A worm gearbox turns the upright ball screw of a furnace's lift leg, and this part must stop the gearbox from turning with it. The gearbox sits centred in a level steel sole, 200 mm wide and 20 mm thick; from the screw's axis its upright foot face lies at 86 mm, with four 11.5 mm holes 60 mm to either side and 11 and 101 mm above the sole, while a stop begins beyond 195 mm and the lift's saddle comes down to 170 mm above the sole. At the drive's limit of 95 kN on a 10 mm lead, the reaction is 95 kN x 10 mm / (2π x 0.9) = 168 N m in either direction; there are two legs a furnace and three furnaces a year, so six parts.

The reaction of 168 N m has to pass from the gearbox's foot into the sole. An upright S235 plate, 160 x 120 x 20 mm, does this: it is laser-cut, bevelled, drilled and tapped, and welded along its lower edge to the sole.

Only the foot's upper two holes are used. A bolt head in the lower ones, 11 mm above the sole, would leave no room for a socket. The two M10 threads stand 120 mm apart, so as a push and a pull they carry 168 N m / 0.12 m = 1.4 kN each. At the weld that bends half the plate by 1.4 kN x 101 mm over 80 x 20² / 6 mm³, or 27 MPa.

That needs a weld on both faces, but the gearbox's foot reaches down to the sole, and an 8 mm fillet in front would hold it 8 mm off the plate. So the plate's lower edge has a bevel of 8 mm at 45° on the gearbox's side, which is filled and ground flush; an 8 mm fillet runs along the back. With 16 mm between the two welds, each half's fillet carries 1.4 kN x 101 mm / 16 mm = 8.8 kN, or 20 MPa in a throat of 5.6 mm.

The 20 mm thickness also gives each M10 thread a length of two diameters. Around the threads, 15 mm of steel remains at the sides and 14 mm at the top. The plate's top stays 50 mm below the lowered saddle.

CAD program (CadQuery, mm):

```python
"""Torque lug. It stands on the sole; the gearbox's foot is bolted to it.

Drawn lying flat about its middle: y is the height, counted from 60 above the sole, and z = 0 is the face against the foot.
"""

import cadquery as cq

FLOOR_BEAM = (180, 100, 8)
PAD_T = 20
SOLE = (200, 1080, 20)
SOLE_Z = FLOOR_BEAM[1] + PAD_T
SOLE_TOP = SOLE_Z + SOLE[2]
LIFT_BOX = dict(centres=75, foot=86, top=205, length=172, width=112, holes=(120, 90), hole=11.5, foot_t=10, hub=120, bore=28, spigot=95, circle=115, flange_at=112.5, worm=36)
LIFT_BOX_Z = SOLE_TOP + LIFT_BOX["width"] / 2
TORQUE_LUG = (160, 120, 20)
WELD_BEVEL = 8  # at 45 degrees; its weld is ground flush, so that the foot lies flat
SIDES = (-1, 1)

BOX_BOLTS = [(side * LIFT_BOX["holes"][0] / 2, LIFT_BOX_Z + LIFT_BOX["holes"][1] / 2) for side in SIDES]
size = TORQUE_LUG
hole = 10
holes = [(x, z - SOLE_TOP - TORQUE_LUG[1] / 2) for x, z in BOX_BOLTS]

result = (
    cq.Workplane("XY")
    .box(*size, centered=(True, True, False))
    .faces(">Z")
    .workplane(origin=(0, 0, size[2]))
    .pushPoints(holes)
    .hole(hole)
    .faces("<Z")
    .edges("<Y")
    .chamfer(WELD_BEVEL)
)
```
